Children press this button to switch a toy's lights. It works a rubber dome on a circuit board. Heights are from the board's top, on the button's axis.

- The dome's top is at 5.2 mm, 4 mm across. Its contact closes 0.9 mm down; never push it more than 1.5 mm. The dome's rubber base is 9 mm wide in x and continues along y.
- The shell guides the button in a 13.3 mm bore. The guide's underside is at 9.7 mm and the shell's outer face at 12.7 mm, with a rim round the bore up to 13.6 mm.
- Under the guide, at +x and −x, pairs of ribs leave channels 3 mm wide, out to 9.5 mm from the axis and down to 7.1 mm.

It must not turn, rattle or fall out. A normal press is about 3.6 N, a rough one 50 N. We build 100,000 controllers a year, with one each.

A rough press must end on the board and not in the dome. Two legs therefore reach down beside the rubber base and stop 1.2 mm above the board. They start 5.7 mm from the axis, clear of the 4.5 mm half width of the rubber. At 50 N the legs' ends, about 1.0 × 2.3 mm each, carry 10 MPa, which is little for ABS.

The central plunger ends at 5.0 mm, so it squeezes the dome by 0.2 mm at rest and nothing rattles. The contact closes after 0.7 mm of travel, and at the stop the dome is down 1.4 mm.

The cap is 13 mm across with a shallow dish, and stands 3 mm over the face. A 15.4 mm flange under the guide keeps it in. Ears 2.6 mm wide run in the channels, so the legs cannot turn onto the rubber. The cap is hollow, with walls of 1.1 to 1.6 mm to avoid sink marks, and it draws straight from a two-plate mould. A solid round plunger, 2.8 mm thick where it meets the 1.4 mm top, would leave a sink mark in the dish. The plunger is therefore a cross of two ribs, 4 mm across and 0.8 mm thick at the top. With their draft they are 3.8 mm across and 0.6 mm thick at the foot, which stays within the dome's 4 mm top.

The part in CadQuery (millimetres):

```python
"""Light button. z = 0 is the top of its flange, 9.7 mm above the board's top when the button is at rest.

PAD_FACE, TRANSMITTER_TOP (the board's top) and the heights in BUTTONS are from the seam of the controller's shells, 1.7 mm above the board's top.
"""

import math
import cadquery as cq

WALL = 1.5
DRAFT = 1
PAD_FACE = 11
BUTTONS = {"Light button": (2, 13, 14), "Power button": (-17.5, 7.6, 13)}  # y, diameter, height
BUTTON_TRAVEL = 1.2
BUTTON_EAR = (2.8, 2.6)  # how far it stands out, and its width
DOME_D = 9
DOME_H = 5.2
DOME_PRELOAD = 0.2
TRANSMITTER_TOP = -1.7


def lean(height, draft=DRAFT):
    return abs(height) * math.tan(math.radians(draft))


def block(x0, x1, y0, y1, z0, z1, draft=DRAFT):
    """A box that has its sizes at z0 and narrows towards z1."""
    length, width, d = abs(x1 - x0), y1 - y0, lean(z1 - z0, draft)
    return (
        cq.Workplane("XY", origin=((x0 + x1) / 2, (y0 + y1) / 2, z0))
        .rect(length, width)
        .workplane(offset=z1 - z0)
        .rect(length - 2 * d, width - 2 * d)
        .loft(ruled=True)
    )


name = "Light button"

_, d, top = BUTTONS[name]
zero = PAD_FACE - WALL - 1.5
r, top, foot = d / 2, top - zero, TRANSMITTER_TOP + DOME_H - DOME_PRELOAD - zero
key = (
    cq.Workplane("XZ")
    .polyline([(0, top - 0.2), (r - 1.6, top - 0.2), (r - 1.4, top), (r - 0.6, top), (r - 0.1, top - 0.5), (r, 0), (r + 1.2, 0), (r + 1.2, -1.1), (r - 1.1, -1.1),
               (r - 1.25, top - 1.6), (0, top - 1.6)])
    .close()
    .revolve(360, (0, 0), (0, 1))
)
for x, y in ((2, 0.4), (0.4, 2)):  # the plunger, a cross of thin ribs, so that the dish doesn't sink over it
    key = key.union(block(-x, x, -y, y, top - 1.5, foot, 0.6))
leg, (ear, ear_w) = max(r - 0.8, DOME_D / 2 + 0.3), BUTTON_EAR
for side in (1, -1):  # two ears keep it from turning; under them two legs straddle the mat and land on the board
    key = key.union(block(side * r, side * (r + ear), -ear_w / 2, ear_w / 2, 0, -1.1, 0))
    key = key.union(block(side * leg, side * (leg + 1.3), -ear_w / 2, ear_w / 2, -1.1, TRANSMITTER_TOP + BUTTON_TRAVEL - zero))

result = key
```
